Design the standing half of a greased labyrinth that keeps wet grit out of the lower bearing of a conveyor roller, which turns at 440 rpm on a fixed steel arm. All distances run up the arm from a 50 mm collar: a 46.04 mm seat, with a 0.8 mm radius at the collar, is 16 mm long, and the inner ring of a 6009 bearing (45 mm bore, 54.6 mm outside) must be held at 18 mm against a push of up to 550 N towards the collar. The turning half has a 65 mm bore from 0 to 14 mm, closed there by a floor, from which a lip of 53 mm inside and 58 mm outside diameter reaches back to 5 mm; nothing may rub, outdoors from -20 to +40 °C, and 400 pieces are needed a year.

One ring does two jobs here: it spaces the bearing off the collar and forms the fixed walls of the labyrinth. It is turned from S355, face groove included, and it is painted outside the fits.

- **Spacer:** 18 mm long, with a 46 mm bore that grips the seat by 0.04 mm. Its 52 mm end touches only the bearing's inner ring. A 1 mm chamfer at the other end clears the arm's radius, so the face seats on the collar. The contact there, 48 to 50 mm across, has 154 mm², and 550 / 154 = 3.6 N/mm².
- **Groove:** 3.5 mm wide, between 52 and 59 mm diameter. The 2.5 mm lip runs in it with 0.5 mm on each side and 1 mm at its tip.
- **Rim:** 64 mm outside, 0.5 mm clear of the turning bore, and ending 1 mm short of the floor. Water therefore has to pass three greased gaps and reverse twice to reach the bearing.

The part in build123d (millimetres):

```python
"""Shield."""

from build123d import *

BEARING_AT = 18
LAND_D = 52
CAP_D = 64
RING_FLOOR = 3
CAP_WEB = 4
LIP_T, RADIAL_GAP, AXIAL_GAP = 2.5, 0.5, 1
RING_L = BEARING_AT - AXIAL_GAP
CAP_T = BEARING_AT
MOUTH_L = RING_L - RING_FLOOR
LIP_BORE = LAND_D + 2 * RADIAL_GAP
LIP_D = LIP_BORE + 2 * LIP_T
RIM_BORE, RIM_L = LIP_D + 2 * RADIAL_GAP, MOUTH_L - AXIAL_GAP
SHIELD_BORE = 46
CHAMFER = 1


def rims(part, *places):
    """The round edges at the given (diameter, z)."""
    return [e for e in part.edges().filter_by(GeomType.CIRCLE) for d, z in places
            if abs(2 * e.radius - d) < 0.01 and abs(e.arc_center.Z - z) < 0.01]


def stepped(*lengths):
    """The (radius, z) outline of a shaft from its (diameter, start, end); a gap between two lengths is a ramp."""
    return [(d / 2, z) for d, start, end in lengths for z in (start, end)]


def grooved_disc(bore):
    """The standing half of a labyrinth; it bears on the inner ring at z = 0."""
    with BuildPart() as disc:
        with BuildSketch(Plane.XZ):
            Polygon(*stepped((LAND_D, 0, CAP_T - CAP_WEB), (RIM_BORE, CAP_T - CAP_WEB, CAP_T - RIM_L), (CAP_D, CAP_T - RIM_L, CAP_T), (bore, CAP_T, 0)), align=None)
        revolve(axis=Axis.Z)
        chamfer(rims(disc, (CAP_D, CAP_T)), CHAMFER / 2)
    return disc.part


with BuildPart() as shield:
    add(grooved_disc(SHIELD_BORE))
    chamfer(rims(shield, (SHIELD_BORE, CAP_T)), CHAMFER)

result = shield.part
```
